A floor robot needs a fixed cover over the front of its top deck, with no fixings visible from above. Take the robot's centre as datum, x forward, and heights from the deck. The top must be flush with the hinged lid, 2.4 mm up, whose straight edge lies at x 67.8. The panel must stay within radius 155 mm and clear a turret flange of radius 39.5 centred at x 67. A 34 x 14 mm soft button, lengthwise at x 129, passes through it, and its flange must be trapped.

The panel also keeps the lid's two 4 mm hinge pins (x 74, y ±58.5, tops just under the deck) in their open cradles; the lid weighs 0.16 kg. The deck has slots 8.6 x 2.8 mm centred at (90, ±102.8) and (126, ±60.8). From the outboard edge of each, a wall reaches 9.55 mm down. Indoor use; 300,000 a year.

The top must stay clean, so the panel snaps in from above. I mould it in ABS, 2.3 mm thick, with four hooks 8 mm wide that drop through the deck's slots and catch under the walls.

Each barb is 0.6 mm and the wall stands 0.2 away, so a hook bends 0.4 mm on the way in. Over 9.7 mm of length and about 1.6 mm of root, that strains it 1.5 x 1.6 x 0.4 / 9.7² = 1%, which ABS takes. Small slides form the barbs, because windows above them would show in the top face.

Six round pads stand 0.1 mm below the underside and carry the panel on the deck, so the large flat face needn't bear everywhere. The underside closes the hinge cradles and traps the button's flange. The button's opening is 0.5 mm larger than the button, the turret's hole has a radius of 40 mm, and the straight edge leaves a 0.6 mm seam to the lid.

These openings and the straight edge are still drawn without draft, and would drag on the steel as the panel leaves the mould. They must get 0.6 degrees before the tool is cut. Over 2.3 mm that moves a face by only 0.02 mm, which the gaps allow. The pads, 0.1 mm high, need none.

The part in CadQuery (millimetres):

```python
"""Front panel. x and y are from the robot's centre, z from the floor: the deck's top lies at z = 78.6."""

import math
import cadquery as cq

DRAFT = 0.6  # degrees, on the hooks' flanks; the openings, the straight edge and the pads have none
BARB, HOOK_T, HOOK_W = 0.6, 1.2, 8  # snap hooks
RADIUS = 170
DECK_Z = 78.6
PANEL_R, PANEL_Z, PANEL_T, SEAM_X, SEAM = 154.5, 81, 2.3, 67.8, 0.6
PANEL_UNDER, PANEL_PARTING = PANEL_Z - PANEL_T, PANEL_Z - 0.8
PANEL_HOOKS, PANEL_CATCH_Z = [(90, 104), (126, 62)], 69
KEY_X = 129
KEY_L = 34
KEY_W = 14
TURRET_X = 67
TURRET_HOLE = 40


def slope(height, draft=DRAFT):
    return height * math.tan(math.radians(draft))


def hook(root, catch, barb=BARB):
    """A snap hook that grows along z from root; its inner face is x = 0 and its square barb, at height catch, points to +x."""
    way = math.copysign(1, catch - root)
    tip = catch + 2.2 * way
    section = (
        cq.Workplane("XZ")
        .polyline([
            (-HOOK_T - 0.3, root),
            (0.15, root),
            (0, catch),
            (barb, catch),
            (barb - 0.02, catch + 0.5 * way),
            (-0.3, tip),
            (-HOOK_T, tip),
        ])
        .close()
        .extrude(HOOK_W, both=True)
    )
    end = tip + way
    half_root = HOOK_W / 2
    half_end = half_root - slope(abs(end - root))
    flanks = (
        cq.Workplane("YZ")
        .polyline([(-half_root, root), (half_root, root), (half_end, end), (-half_end, end)])
        .close()
        .extrude(4, both=True)
    )
    return section.intersect(flanks)


def top_panel():
    disc = (
        cq.Workplane("XZ")
        .polyline([
            (0, PANEL_UNDER),
            (PANEL_R - 0.05, PANEL_UNDER),
            (PANEL_R, PANEL_PARTING),
            (PANEL_R - 0.02, PANEL_Z),
            (0, PANEL_Z),
        ])
        .close()
        .revolve(360, (0, 0, 0), (0, 1, 0))
        .faces(">Z")
        .edges()
        .fillet(0.7)
    )
    turret = (
        cq.Workplane("XY", origin=(TURRET_X, 0, PANEL_UNDER - 1))
        .circle(TURRET_HOLE)
        .extrude(PANEL_T + 2)
    )
    return disc.cut(turret)


rear = (
    cq.Workplane("XY")
    .box(RADIUS + SEAM_X + SEAM, 2 * RADIUS, PANEL_T + 2, centered=(False, True, False))
    .translate((-RADIUS, 0, PANEL_UNDER - 1))
)
key = (
    cq.Workplane("XY", origin=(KEY_X, 0, PANEL_UNDER - 1))
    .slot2D(KEY_L + 0.5, KEY_W + 0.5)
    .extrude(PANEL_T + 2)
)
panel = top_panel().cut(rear).cut(key)

# hooks, and pads on the deck; the panel itself keeps the hinge pins down
snap = hook(PANEL_UNDER + 0.5, PANEL_CATCH_Z).rotate((0, 0, 0), (0, 0, 1), 90)
for x, y in PANEL_HOOKS:
    left = snap.translate((x, y, 0))
    panel = panel.union(left).union(left.mirror("XZ"))

pads = (
    cq.Workplane("XY", origin=(0, 0, DECK_Z))
    .pushPoints([(x, side * y) for x, y in ((76, 120), (110, 75), (130, 35)) for side in (1, -1)])
    .circle(5 / 2)
    .extrude(PANEL_UNDER + 0.5 - DECK_Z)
)

result = panel.union(pads)
```
